Both pivots of a pipe robot's arm need a cross shaft that takes rotation from a mitre gear and gives it to a spur train. One design serves both: 300 a year.

Distances along the shaft from the centre plane, near side negative, in mm.

- Ball bearing 6 x 19 x 6 at −21.5 to −15.5.
- Mitre gear at −13.5 to −7, with a D-bore 8 wide and its flat 3.2 from the axis. It comes on from the near end and must be in line before it is pressed.
- Shim ring 6 x 10 x 2 between gear and ball bearing, at −15.5 to −13.5. It backs the gear, and is chosen to set the backlash.
- Needle bearing for a 10 mm race at 10 to 20, without an inner ring.
- Spur idler: module 1, 30 teeth, centre 24 away, face 20.3 to 27.3. It must turn 18/30 as fast as the shaft.
- A neighbouring shaft ends 5.6 from this axis at the centre plane.
- The far end goes through a 21 mm bore.
- 4 N m at peak, 2,900 rpm, in grease.

Teeth and needle race both need a hard skin over a tough core: 16MnCr5, turned and hobbed soft, case-hardened, then ground on the journal, gear seat and race.

The ratio asks for 18 teeth. The pinion is cut on the shaft itself, so no key or press fit has to carry its torque. Its tips measure 20 mm and pass the 21 mm bore. At 4 N m the tooth force is 4 / 0.009 = 444 N on a 6.5 mm face.

Diameters fall from 10 to 8 to 6 mm toward the near end, so gear, shim and bearing slide on in turn. The 10 mm race clears the neighbouring shaft by 0.6 mm. Torsion is highest in the 8 mm gear seat: 16 × 4,000 / (π × 8³) = 40 MPa, before the flat is counted.

The flat runs out at the near end. The gear finds its angle there before the press begins.

The model, in CadQuery:

```python
"""Pinion shaft. The cross shaft of either pivot, with its pinion cut on it and the needles' race ground on it; z from the centre plane toward the far end.
With the mitre gears on the near side, the spindle tightens its tool, and the cutting torque draws the arm out of the cut"""

from math import acos, cos, degrees, pi, radians, sin, tan
import cadquery as cq

SLIP = 0.02
TIGHT = 0.01
LEAD = 0.4
CROSS_BEARING = (6, 19, 6)
CROSS_BEARING_X = 15.5
NEEDLE_BEARING = (10, 14, 10)
SHAFT_D, GEAR_FLAT = 8, 3.2  # the mitre gears have a D-bore, its flat so far from the axis; a keyway would leave them no rim
MITRE_FRONT = 7
MITRE_BACK = 13.5
SPUR_M = 1
SPUR_Z = 18
BACKLASH = 0.08
SPUR_IN = 20.3
PINION_OUT = 26.8


def polar(r, angle):
    return r * cos(radians(angle)), r * sin(radians(angle))


def section(diameter, start, end, lead):
    """A round piece about z, with a chamfer at its start."""
    return (
        cq.Workplane("XY", origin=(0, 0, start))
        .circle(diameter / 2)
        .extrude(end - start)
        .faces("<Z")
        .edges()
        .chamfer(lead)
    )


FLAT_X = GEAR_FLAT - SLIP


def gear_flat(start, end):
    """What is cut from a shaft's +x side. It runs out at the end that the gear comes from, and so clocks it before the press begins"""
    return (
        cq.Workplane("XY")
        .box(SHAFT_D, 2 * SHAFT_D, end - start, centered=(False, True, False))
        .translate((FLAT_X, 0, start))
    )


def flank(module, teeth, r):
    """Half the angle of an involute tooth at radius r."""
    pitch, alpha = module * teeth / 2, radians(20)
    roll = acos(min(pitch * cos(alpha) / r, 1))
    return (pi * module / 2 - BACKLASH) / (2 * pitch) + tan(alpha) - alpha - tan(roll) + roll


def toothed(plane, teeth, rows):
    """A wheel's outline, with a tooth on +x, from rows (radius, half angle) up the flank: root, foot, middle, tip."""
    def at(k, row, s):
        return polar(row[0], degrees(2 * pi * k / teeth + s * row[1]))
    root, foot, middle, tip = rows
    wheel = plane.moveTo(*at(0, root, -1))
    for k in range(teeth):
        wheel = (
            wheel.lineTo(*at(k, foot, -1))
            .threePointArc(at(k, middle, -1), at(k, tip, -1))
            .threePointArc(at(k, tip, 0), at(k, tip, 1))
            .threePointArc(at(k, middle, 1), at(k, foot, 1))
            .lineTo(*at(k, root, 1))
            .threePointArc(at(k + 0.5, root, 0), at(k + 1, root, -1))
        )
    return wheel.close()


def tooth_rows(module, teeth):
    pitch = module * teeth / 2
    return [(r, flank(module, teeth, r)) for r in (pitch - 1.25 * module, pitch * cos(radians(20)), pitch + 0.15 * module, pitch + module)]


PINION_AT, PINION_SEAT = -CROSS_BEARING_X - CROSS_BEARING[2], 0.2 - MITRE_BACK
PINION_FLAT_END = 0.3 - MITRE_FRONT

journal, seat, race = CROSS_BEARING[0] + TIGHT, SHAFT_D + TIGHT, NEEDLE_BEARING[0]
pinion = toothed(
    cq.Workplane("XY", origin=(0, 0, SPUR_IN)), SPUR_Z, tooth_rows(SPUR_M, SPUR_Z)
).extrude(PINION_OUT - SPUR_IN)

shaft = (
    section(journal, PINION_AT, PINION_SEAT, LEAD)
    .union(section(seat, PINION_SEAT, -MITRE_FRONT, LEAD))
    .union(section(race, -MITRE_FRONT, SPUR_IN, 0.3))
    .union(pinion)
    .cut(gear_flat(PINION_AT, PINION_FLAT_END))
)

result = shaft
```
